A desktop robot arm turns on this floor, which a servo drives from below. Datum: the turning axis, and the floor's underside.

- The servo's round horn is 21 mm across, with four screw holes on a 15 mm circle, one of them straight ahead. They take 2.6 mm tapping screws from above. Its face stands 1 mm above the datum. The centre screw's head, 5.6 mm across, must seat on the horn itself.
- The underside slides on a plastic ring, 48 mm outside and 42 mm inside. The arm's tilt, mostly to the front, presses on the ring's rim with 21 N.
- Two upright foot boards, 36 mm wide and 6 mm thick, stand on top, centred 20 mm to the left and right. Each has a tenon 20 mm wide and 5.5 mm long.
- Outside each foot board stand two more 6 mm boards, out to 35 mm from the axis.
- Dry room; one piece.

The floor has to link a horn, a sliding ring and two rows of uprights, all in one plane, so it is routed from 6 mm MDF.

The uprights ask for a strip 36 × 70 mm. That strip ends 18 mm ahead of the axis, inside the ring's 21 mm inner radius, so the tilt would rest on the ring's sides, at most 18 mm ahead instead of 24. A round bulge of 48 mm covers the whole ring.

The horn sits in a pocket of 21.4 mm, 1 mm deep, which centres it and leaves 5 mm of board for the screws. The 6.2 mm centre hole lets the screw's head through to the horn, so no board is clamped under it.

The mortises are 20.2 × 6.2 mm, which leaves a glue gap. Their corners have round reliefs, since the router can't cut them square. The 5.5 mm tenons end 0.5 mm above the sliding face, although the mortises cross the ring's path.

The part in CadQuery (millimetres):

```python
"""Turret floor. Drawn underside up: the underside, the datum, is at z = 6 and the top at z = 0. The mortises' end walls line the two foot boards up."""

import math
import cadquery as cq

BOARD = 6
CORNER = 1.6  # inside corners take a 3 mm router bit
LEAD_IN = 0.4
GLUE_GAP = 0.1
CLEAR_TAPPING = 2.8
RELIEF = CORNER + 0.05  # dog bones in corners that take a square edge
HORN_D = 21
HORN_CIRCLE = 15
HORN_SEAT_D = HORN_D + 0.4
YAW_SEAT = 1
CENTRE_HOLE = 6.2  # passes the centre screw's head, which seats on the horn and clamps no board
CHEEK_W, FORK = 36, 46  # width of the foot boards; distance over their outer faces
FLOOR_BULGE_D = 48
TENON = 20


def rim(part, d, z):
    return part.edges("%CIRCLE").filter(lambda e: abs(2 * e.radius() - d) < 1e-4 and abs(e.Center().z - z) < 1e-4)


def dog_bone(x, y, toward_x, toward_y):
    """The middle of the relief for an inside corner at x, y, which opens toward those signs."""
    return (x + toward_x * CORNER / math.sqrt(2), y + toward_y * CORNER / math.sqrt(2))


def horn_side(plate, seat):
    """A plate with the pocket and the five screw holes for a round horn at its origin."""
    plate = plate.copyWorkplane(cq.Workplane("XY", origin=(0, 0, BOARD))).hole(HORN_SEAT_D, seat)
    plate = rim(plate, HORN_SEAT_D, BOARD).chamfer(LEAD_IN)
    return (
        plate.copyWorkplane(cq.Workplane("XY", origin=(0, 0, BOARD)))
        .hole(CENTRE_HOLE)
        .polarArray(HORN_CIRCLE / 2, 0, 360, 4)
        .hole(CLEAR_TAPPING)
    )


long, wide = TENON + 2 * GLUE_GAP, BOARD + 2 * GLUE_GAP
half_w, half_l = CHEEK_W / 2, FORK / 2 + 2 * BOARD
bulge_y = math.sqrt((FLOOR_BULGE_D / 2) ** 2 - half_w**2)  # where the bulge leaves the straight sides

blank = (
    cq.Workplane("XY")
    .moveTo(half_w, half_l)
    .lineTo(half_w, bulge_y)
    .threePointArc((FLOOR_BULGE_D / 2, 0), (half_w, -bulge_y))
    .lineTo(half_w, -half_l)
    .lineTo(-half_w, -half_l)
    .lineTo(-half_w, -bulge_y)
    .threePointArc((-FLOOR_BULGE_D / 2, 0), (-half_w, bulge_y))
    .lineTo(-half_w, half_l)
    .close()
    .extrude(BOARD)
    .edges("|Z")
    .filter(lambda e: abs(e.Center().y) < FORK / 2)
    .fillet(2 * CORNER)
)

mortises = [(0, side * (FORK - BOARD) / 2) for side in (-1, 1)]
reliefs = [dog_bone(i * long / 2, y + k * wide / 2, -i, -k) for _, y in mortises for i in (-1, 1) for k in (-1, 1)]
blank = blank.cut(cq.Workplane("XY").pushPoints(mortises).rect(long, wide).extrude(BOARD))
blank = blank.cut(cq.Workplane("XY").pushPoints(reliefs).circle(RELIEF).extrude(BOARD))

result = horn_side(blank, YAW_SEAT)
```
